Drone users change the battery by a drawer in the nose. Design it; 100 a year.

Datum: the bay's floor at the aircraft's centre, x forward. The bay is 76 mm wide inside, with lips 54.5 mm up. Its rear wall, at x = -112, has 7.6 mm holes at y = ±29, 17 mm up, and a floating socket between them. The mating plug's flange sits at x = -105, with M3 threads at y = ±15; its tip reaches x = -120.

The pack is 174 x 65 x 48 mm, 3 mm more or less in length, and 1.13 kg. Landing multiplies its weight by eight.

The drawer closes the hull's nose opening: 80 mm wide, from 55 mm above the floor to 5 below, then widening to 92 mm at 29 below. Gloved fingers turn a latch on an 11.5 mm shaft, 23 mm up. Its 3 mm bar swings down through the bay's floor at x = 112. Rain strikes the front.

Tray, guides and curved front have to agree with each other, so I make them as one piece. PA12 printed from powder is tough, slides well and needs no mould for 100 a year.

The tray is 74.8 mm wide, with 0.6 mm of room on each side, and has 1.5 mm walls. It runs on two skids 3 mm wide, so grit has little to jam under. Its back end is tapered to find the bay.

Two 7 mm pins with coned tips reach x = -128. They enter their holes 8 mm before the plug's tip gets as far, so the plug meets its socket in line. They also keep the drawer's back from lifting or shifting by more than 0.3 mm; its weight rests on the skids.

End stops leave 8 mm ahead of the pack for foam, which takes up its 3 mm of scatter. Slots in the floor pass two straps.

The front is a 2.4 mm skin that follows the hull with a 1 mm gap. A dish 40 mm across gives gloved fingers room round the latch.

The model, in CadQuery:

```python
"""Battery drawer. x points forward; z = 0 lies 71 mm above the bay's floor."""

import math
import cadquery as cq

CLEAR = {2.5: 2.9, 3: 3.4}  # clearance holes
LOWER, UPPER = -1, 1
FRONT_SKIN = 2.4
DRAFT, OVERRUN = {LOWER: 2, UPPER: 3.5}, {LOWER: 15, UPPER: 18}  # each half tapers from the seam, and is formed so far past it
OUTSET = {LOWER: 0, UPPER: 2.2}
CRESCENT = 21  # the crescent walls stand so far beside the arms
RAYS, HULL_SECTIONS = (0, 16, 26, 36, 45), 28
HULL_ROWS = [
    (-122, 44, (76, 77, 72, 62, 54, 47), (76, 77, 72, 62, 54, 47)),
    (-119, 53, (88, 90, 87, 76, 66, 60), (90, 92, 89, 77, 66, 60)),
    (-111, 63, (104, 107, 107, 95, 82, 74), (106, 109, 110, 97, 82, 74)),
    (-97, 70, (120, 125, 128, 113, 94, 85), (121, 126, 132, 117, 96, 86)),
    (-81, 75, (132, 137, 144, 126, 106, 97), (136, 142, 152, 136, 110, 98)),
    (-64, 80, (133, 139, 149, 134, 117, 112), (143, 149, 159, 144, 121, 112)),
    (-52, 87, (133, 139, 152, 148, 143, 140), (146, 152, 161, 154, 145, 140)),
    (-42, 94, (133, 140, 156, 164, 167, 164), (148, 154, 164, 167, 168, 164)),
    (-26, 108, (134, 142, 164, 176, 177, 172), (150, 157, 169, 177, 177, 172)),
    (-10, 114, (134, 143, 170, 180, 178, 173), (150, 157, 171, 179, 178, 173)),
    (10, 114, (134, 143, 170, 180, 178, 173), (150, 157, 171, 179, 178, 173)),
    (33, 111, (133, 140, 161, 172, 172, 167), (145, 151, 163, 170, 169, 164)),
    (50, 102, (128, 133, 145, 153, 153, 148), (131, 136, 145, 150, 148, 143)),
    (64, 89, (115, 119, 126, 129, 127, 121), (114, 118, 123, 125, 123, 117)),  # crown
    (75, 75, (100, 103, 105, 103, 98, 92), (97, 99, 101, 100, 97, 91)),
    (82, 59, (82, 83, 81, 77, 73, 68), (80, 81, 80, 77, 73, 68)),
    (86, 41, (61, 61, 58, 53, 49, 42), (59, 59, 57, 53, 49, 42)),
]
BELLY, CROWN = HULL_ROWS[0][0], HULL_ROWS[-1][0]
FAR = 200  # reaches out of the hull
NOSE_X = 90
HATCH_TOP, HATCH_KNEE, HATCH_FOOT, HATCH_HALF, HATCH_FLARE, HATCH_CORNER, HATCH_GAP = -16, -76, -100, 40, 46, 6, 1
BAY_FLOOR = -71
BAY_WINDOW_X = (-78, -26, 26, 78)
DRAWER_HALF, DRAWER_WALL, DRAWER_BACK, DRAWER_END, DRAWER_FLOOR = 37.4, 1.5, -108, 3, -68
DRAWER_LEAD, DRAWER_LEAD_L = 3, (12, 6)  # the back tapers so far, over such a length at top and bottom
PACK, PACK_STOP, STRAP_X, STRAP = (174, 65, 48), (2, 14), (-45, 45), (20, 1)
PACK_ROOM = 8
CONNECTOR_Z = -54
CONNECTOR_NOSE = (21, 10)
PLUG_SCREW_Y = 15
DOCK_X = -112
GUIDE_Y = 29
GUIDE_D = 7
GUIDE_L = 13
GUIDE_TIP = (3, 7)
GUIDE_COLLAR, OVERTRAVEL = 11, 0.5
LATCH_Z = -48
DISH_D = 40
DISH_X = 124
LATCH_BOSS_X = 117
LATCH_SHAFT = 12  # the hole, 0.5 mm wider than the shaft
LATCH_STOP = (10, 6)
FRICTION_GAP = 2.4
BAR_REACH, BAR_W, BAR_T, BAR_HUB, BAR_PLAY = 29, 12, 3, 20, 0.4
BAR_X = LATCH_BOSS_X - FRICTION_GAP - BAR_T
BAR_SLOT = 30


def corners(x, y):
    return [(x, y), (-x, y), (-x, -y), (x, -y)]


def turned(x, y, angle):
    c, s = math.cos(math.radians(angle)), math.sin(math.radians(angle))
    return cq.Vector(x * c - y * s, x * s + y * c, 0)


def hull_row(z, half):
    """The row at any height, on a curve that rounds off the corners between the listed rows."""
    z = half * max(half * z, 0)
    flat = [(height, flank, *nose, *tail) for height, flank, nose, tail in HULL_ROWS]
    middles = [[(u + v) / 2 for u, v in zip(a, b)] for a, b in zip(flat, flat[1:])]
    knots = [flat[0], *middles[1:-1], flat[-1]]
    k = max([0] + [k for k, knot in enumerate(knots[:-1]) if knot[0] <= z])
    start, corner, end = knots[k], flat[k + 1], knots[k + 1]
    rate, bow = corner[0] - start[0], start[0] - 2 * corner[0] + end[0]
    t = (z - start[0]) / (rate + math.sqrt(rate ** 2 + bow * (z - start[0])))
    row = [(1 - t) ** 2 * a + 2 * t * (1 - t) * b + t * t * c for a, b, c in zip(start, corner, end)]
    return row[1], row[2:8], row[8:]


def lobe(radii):
    return [turned(r, 0, a) for r, a in zip(radii, RAYS)] + [turned(radii[-1], CRESCENT, 45)]


STEP = 0.2  # over which the skin's slope is taken


def inset(z, half, wall, growth=0):
    """How far draft and wall draw the outline in; the wall is measured square to the skin."""
    return half * z * math.tan(math.radians(DRAFT[half])) - OUTSET[half] + wall * math.hypot(1, growth / STEP)


def flank_at(z, half, wall=0):
    below, flank, above = (hull_row(z + k * STEP / 2, half)[0] for k in (-1, 0, 1))
    return flank - inset(z, half, wall, above - below)


def hull_section(z, half, wall=0):
    """The level outline at z."""
    below, row, above = (hull_row(z + k * STEP / 2, half) for k in (-1, 0, 1))
    flank, beside, ends = flank_at(z, half, wall), CRESCENT - inset(z, half, wall), []
    for column, sign in ((1, 1), (2, -1)):
        points, low, high = (lobe(r[column]) for r in (row, below, above))
        side = []
        for i, point in enumerate(points[:-1]):
            way = points[i + 1] - points[i - 1] if i else cq.Vector(0, 1, 0)
            out = cq.Vector(way.y, -way.x, 0).normalized()
            side.append(point - out * inset(z, half, wall, (high[i] - low[i]).dot(out)))
        side.append(turned(row[column][-1] - inset(z, half, wall, above[column][-1] - below[column][-1]), beside, 45))
        side.append(cq.Vector(flank - beside * math.sqrt(2), flank, 0))
        ends.append([cq.Vector(sign * p.x, -sign * p.y, z) for p in side[:0:-1]] + [cq.Vector(sign * p.x, sign * p.y, z) for p in side])
    edges = []
    for end, other in (ends, ends[::-1]):
        round_end = cq.Edge.makeSpline(end[1:-1], parameters=list(range(len(end) - 2)))
        edges += [cq.Edge.makeLine(*end[:2]), round_end, cq.Edge.makeLine(*end[-2:]), cq.Edge.makeLine(end[-1], other[0])]
    return cq.Wire.assembleEdges(edges)


def hull(half, wall=0):
    """The outer shape of one half of the body, or with a wall the room inside it. The sections crowd toward belly and crown."""
    pole = (BELLY if half == LOWER else CROWN) - half * wall
    shares = [k / (HULL_SECTIONS - 1) for k in range(HULL_SECTIONS)]
    return cq.Solid.makeLoft([hull_section(pole - (pole + half * OVERRUN[half]) * (t - 0.8 * math.sin(math.pi * t) / math.pi), half, wall) for t in shares])


def hatch_space(gap, top):
    side = [(HATCH_FLARE - gap, HATCH_FOOT + gap), (HATCH_HALF - gap, HATCH_KNEE), (HATCH_HALF - gap, top)]
    return (
        cq.Workplane("YZ", origin=(NOSE_X, 0, 0))
        .polyline(side + [(-y, z) for y, z in side[::-1]]).close()
        .extrude(FAR - NOSE_X)
        .edges("|X").edges("<Z").fillet(HATCH_CORNER - gap)
    )


inner, top = DRAWER_HALF - DRAWER_WALL, HATCH_TOP - HATCH_GAP
under = DRAWER_FLOOR - DRAWER_WALL
section = [
    (inner - 1.5, under),
    (inner - 1.5, BAY_FLOOR),  # leaves two skids
    (DRAWER_HALF - 0.8, BAY_FLOOR),
    (DRAWER_HALF, BAY_FLOOR + 0.8),
    (DRAWER_HALF, top - 0.3),
    (inner, top - 0.3),
    (inner, DRAWER_FLOOR),
]
tray = (
    cq.Workplane("YZ", origin=(DRAWER_BACK, 0, 0))
    .polyline(section + [(-y, z) for y, z in section[::-1]]).close()
    .extrude(FAR - DRAWER_BACK)
)
tray = tray.union(
    cq.Workplane("XY", origin=(DRAWER_BACK, 0, under))
    .box(DRAWER_END, 2 * inner, PACK[2] - 4, centered=(False, True, False))
)

# leads into the bay
leads = (
    cq.Workplane("XZ", origin=(0, FAR, 0))
    .polyline([(DRAWER_BACK, top - DRAWER_LEAD), (DRAWER_BACK + DRAWER_LEAD_L[0], top), (DRAWER_BACK, top)]).close()
    .polyline([(DRAWER_BACK, BAY_FLOOR), (DRAWER_BACK + DRAWER_LEAD_L[1], BAY_FLOOR), (DRAWER_BACK, BAY_FLOOR + DRAWER_LEAD)]).close()
    .extrude(2 * FAR)
)
side_leads = cq.Workplane("XY", origin=(0, 0, -FAR))
for side in (1, -1):
    side_leads = side_leads.polyline([
        (DRAWER_BACK, side * (inner + 0.3)),
        (DRAWER_BACK + DRAWER_END, side * DRAWER_HALF),
        (DRAWER_BACK, side * DRAWER_HALF),
    ]).close()
tray = tray.cut(leads).cut(side_leads.extrude(2 * FAR))

# end stops of the pack
stop_x, stop_top = -PACK[0] / 2, DRAWER_FLOOR + PACK_STOP[1] / 2
back_stop = (
    cq.Workplane("XZ", origin=(0, inner, 0))
    .polyline([
        (stop_x - PACK_STOP[0], DRAWER_FLOOR),
        (stop_x, DRAWER_FLOOR),
        (stop_x, stop_top - 1.2),
        (stop_x - 1.2, stop_top),
        (stop_x - PACK_STOP[0], stop_top),
    ]).close()
    .extrude(2 * inner)
)
front_stop = (
    cq.Workplane("XY", origin=(PACK[0] / 2 + PACK_ROOM, 0, DRAWER_FLOOR))
    .box(PACK_STOP[0], 2 * inner, PACK_STOP[1], centered=(False, True, False))
)
tray = tray.union(back_stop).union(front_stop)

collar_l = DRAWER_BACK - DOCK_X - OVERTRAVEL
for side in (1, -1):
    guide = (
        cq.Workplane("XY", origin=(DRAWER_BACK, side * GUIDE_Y, CONNECTOR_Z))
        .polyline([
            (0, 0),
            (0, GUIDE_COLLAR / 2),
            (-collar_l, GUIDE_COLLAR / 2),
            (-collar_l, GUIDE_D / 2),
            (-GUIDE_L, GUIDE_D / 2),
            (-GUIDE_L - GUIDE_TIP[1], GUIDE_TIP[0] / 2),
            (-GUIDE_L - GUIDE_TIP[1], 0),
        ]).close()
        .revolve(360, (0, 0, 0), (1, 0, 0))
    )
    tray = tray.union(guide)

windows = (
    cq.Workplane("XZ", origin=(0, FAR, 0))
    .pushPoints([(x, -40) for x in BAY_WINDOW_X])
    .rect(44, 34)
    .extrude(2 * FAR)
    .edges("|Y").fillet(6)
)
floor_window = (
    cq.Workplane("XY", origin=(0, 0, BAY_FLOOR))
    .rect(56, 50)
    .extrude(DRAWER_FLOOR - BAY_FLOOR)
    .edges("|Z").fillet(6)
)
strap_slots = (
    cq.Workplane("XY", origin=(0, 0, BAY_FLOOR))
    .pushPoints(corners(STRAP_X[1], PACK[1] / 2 + STRAP[1] / 2))
    .rect(STRAP[0] + 1, STRAP[1] + 1.6)
    .extrude(DRAWER_FLOOR - BAY_FLOOR)
)
bar_slot = (
    cq.Workplane("XY", origin=(BAR_X - BAR_PLAY, -BAR_W / 2, under))
    .box(BAR_T + 2 * BAR_PLAY, BAR_SLOT, DRAWER_WALL, centered=False)
)
tray = tray.cut(windows).cut(floor_window).cut(strap_slots).cut(bar_slot)

connector = (
    cq.Workplane("YZ", origin=(DRAWER_BACK, 0, CONNECTOR_Z))
    .rect(CONNECTOR_NOSE[0] + 1, CONNECTOR_NOSE[1] + 1)
    .extrude(DRAWER_END)
    .edges("|X").fillet(1)
)
plug_screws = (
    cq.Workplane("YZ", origin=(DRAWER_BACK, 0, CONNECTOR_Z))
    .pushPoints([(PLUG_SCREW_Y, 0), (-PLUG_SCREW_Y, 0)])
    .circle(CLEAR[3] / 2)
    .extrude(DRAWER_END)
)
tray = tray.cut(connector).cut(plug_screws)

dish_wall = cq.Workplane("YZ", origin=(DISH_X - 2, 0, LATCH_Z)).circle(DISH_D / 2 + 1.5).extrude(30)
latch_boss = cq.Workplane("YZ", origin=(LATCH_BOSS_X, 0, LATCH_Z)).circle(BAR_HUB / 2 + 1).extrude(DISH_X - 2 - LATCH_BOSS_X)
latch_stop = (
    cq.Workplane("XY", origin=(BAR_X - 1, BAR_REACH - 3 - LATCH_STOP[0], LATCH_Z + BAR_W / 2))
    .box(40, *LATCH_STOP, centered=False)  # stops the open bar
)
tray = tray.union(dish_wall).union(latch_boss).union(latch_stop)

room = cq.Workplane(obj=hull(LOWER, FRONT_SKIN)).cut(tray)
front = hatch_space(HATCH_GAP, top)
behind_nose = cq.Workplane("YZ", origin=(NOSE_X, 0, 0)).rect(2 * FAR, 2 * FAR).extrude(-2 * FAR)
dish = cq.Workplane("YZ", origin=(DISH_X, 0, LATCH_Z)).circle(DISH_D / 2).extrude(30)
shaft = cq.Workplane("YZ", origin=(DISH_X, 0, LATCH_Z)).circle(LATCH_SHAFT / 2).extrude(10, both=True)
drawer = (
    cq.Workplane(obj=hull(LOWER))
    .intersect(front)
    .cut(room)
    .union(tray.intersect(behind_nose))
    .cut(dish)
    .cut(shaft)
)

result = drawer
```
